This wedge joins a rotor arm to the end of a hollow side beam. Four to an aircraft, two of them turned over: 1,600 a year.

The datum is the upright edge where the arm socket's seat meets the beam's web, at mid-height. Seat and web enclose 40 degrees.

- **Seat:** the arm's axis meets it squarely, 60.5 mm from the datum. Four M8 screws form a 64 mm square round the axis, and two 4 mm dowels stand 23.5 mm off it both ways, on one diagonal.
- **Web:** M8 screws come through at 26.6 mm (±12 high), 51.6 mm (±28) and 107.6 mm (±28).
- **Beam:** 67 mm from web to outer wall, and 80.2 mm high inside over the outer 36 mm. From there the floor slopes down toward the web, where it lies 8.5 mm lower.
- **Leads:** four of 9 mm and two of 3.5 mm follow the arm's axis in two 22 mm rubber sleeves, through 23 mm web holes at ±12.5 mm height.

Full thrust puts 1,360 N m on the seat, in the upright plane.

Every face that matters is upright, so one hollow triangular 6061-T6 extrusion gives the whole outline. Each corner is a sawn slice, drilled and tapped in a jig.

The slice is 79.6 mm high. That leaves 0.3 mm above for adhesive, which shares the load with the screws. Below, the floor lies as close only over the beam's outer 36 mm, under about a third of the slice's metal; nearer the web the gap grows to 8.8 mm and nothing bonds.

The seat is 104 mm long and its wall 13 mm thick. The moment pulls on two screws with about 1,360 / 0.064 / 2 = 10.6 kN each, and 13 mm gives an M8 thread 1.6 diameters of hold. The web side is 9 mm thick for the screws from inside the frame, and the back wall 6.5 mm. The hollow saves mass where no screw needs metal.

The seat's screws end 19 mm deep, so its holes are tapped 21 mm deep, and the drill goes 22.7 mm deep at full width. The two nearest the datum edge break out through the web face, which lies 21 mm deep at their near side. A 17.5 mm thread would leave 1.4 mm of metal there, but the screws would jam 1.5 mm before they clamp the arm.

Adhesive could creep into the threads through these break-outs. While it sets, a waxed M8 x 20 screw therefore stands in each of the two, run in to its head. It ends 20 mm deep, short of the web but 1 mm deeper than the arm's screw, which later takes its place.

Two 22 mm bores follow the arm's axis at ±12.5 mm for the leads. The dowel holes are reamed for a press fit, so the arm's angle does not depend on clearance round the screws.

CAD program (CadQuery, mm):

```python
"""Frame corner, in the aircraft's coordinates: the datum edge, before rounding, stands at x = 150, y = 309.6, the web's face runs from it toward -y, and z = 0 is mid-height."""

from math import cos, radians, sin
import cadquery as cq

X = cq.Vector(1, 0, 0)
Z = cq.Vector(0, 0, 1)
BOTH = (1, -1)
PITCH = {3: 0.5, 4: 0.7, 5: 0.8, 6: 1, 8: 1.25, 10: 1.5}
CORE_DRILL = {3: 2.5, 4: 3.3, 5: 4.2, 6: 5, 8: 6.8, 10: 8.5}


def polar(radius, angle):
    return radius * cos(radians(angle)), radius * sin(radians(angle))


def corners(u, v):
    return [(a * u, b * v) for a in BOTH for b in BOTH]


def drilled(at, along, d, depth, wide=None, length=0):
    """The cutter for a hole, its depth to the drill's point, opened to a wider diameter over the given length."""
    core = d / 2
    mouth = [(wide / 2, -0.01), (wide / 2, length), (core, length)] if wide else [(core, -0.01)]
    profile = [(0, -0.01), *mouth, (core, depth - 0.6 * core), (0, depth)]
    tool = cq.Workplane("XZ").polyline(profile).close().revolve(360, (0, 0, 0), (0, 1, 0))
    return tool.val().moved(cq.Plane(origin=at, normal=along).location)


def tapped(at, along, size, length):
    """A thread of that length, drilled three pitches deeper."""
    return drilled(at, along, CORE_DRILL[size], length + 3 * PITCH[size], size, length)


def reamed(at, along, d, length):
    core_d = round(d - 0.3, 1)
    return drilled(at, along, core_d, length + 2 + 0.3 * core_d, d, length + 1.5)


ROTOR_X, ROTOR_Y, SPREAD = 1043, 980, 40
ARM_ROOT = 1115                           # rotor axis to the frame corner
SOCKET_BOLT = 32
SOCKET_DOWELS = (23.5, -23.5)
DOWEL_D = 4
WEB_X = 146
WEB_T = 4
CORNER_H = 79.6
CORNER_R = 3
ARM_WAY = cq.Vector(*polar(1, SPREAD), 0)
ARM_SIDE = Z.cross(ARM_WAY)
CORNER_AT = cq.Vector(ROTOR_X, ROTOR_Y, 0) - ARM_WAY * ARM_ROOT
CABLE_WAYS = (12.5, -12.5)
CABLE_WAY_D = 22
CORNER_SCREWS, CROSS_SCREWS = [(202, 28), (202, -28)], [(258, 28), (258, -28), (283, 12), (283, -12)]


def corner_outline(face, web, back):
    """A right triangle between the socket's face, the beam's web and a back wall, each moved in by so much."""
    def meet(along=None, across=None):
        if along is None:
            along = (WEB_X + WEB_T + web - CORNER_AT.x - ARM_SIDE.x * across) / ARM_WAY.x
        if across is None:
            across = (WEB_X + WEB_T + web - CORNER_AT.x - ARM_WAY.x * along) / ARM_SIDE.x
        point = CORNER_AT + ARM_WAY * along + ARM_SIDE * across
        return point.x, point.y
    return [meet(along=-face), meet(across=back - 44), meet(-face, back - 44)]


def prism(points):
    """A full-height block on the outline, its upright edges rounded."""
    return cq.Workplane("XY").polyline(points).close().extrude(CORNER_H / 2, both=True).edges("|Z").fillet(CORNER_R)


CORNER_PROFILE, CORNER_VOID = corner_outline(0, 0, 0), corner_outline(13, 9, 6.5)
CORNER_HOLES = [*(tapped(CORNER_AT + ARM_SIDE * u + Z * z, -ARM_WAY, 8, 21) for u, z in corners(SOCKET_BOLT, SOCKET_BOLT)),      # the two by the datum edge break out through the web's face; waxed screws keep the adhesive out
                *(tapped((WEB_X + WEB_T, y, z), X, 8, deep) for screws, deep in ((CORNER_SCREWS, 14.5), (CROSS_SCREWS, 12)) for y, z in screws),
                *(drilled(CORNER_AT + Z * z, -ARM_WAY, CABLE_WAY_D, 70) for z in CABLE_WAYS),
                *(reamed(CORNER_AT + (ARM_SIDE + Z) * u, -ARM_WAY, DOWEL_D - 0.03, 7) for u in SOCKET_DOWELS)]

corner = prism(CORNER_PROFILE).cut(prism(CORNER_VOID))
for hole in CORNER_HOLES:
    corner = corner.cut(cq.Workplane(obj=hole))

result = corner
```
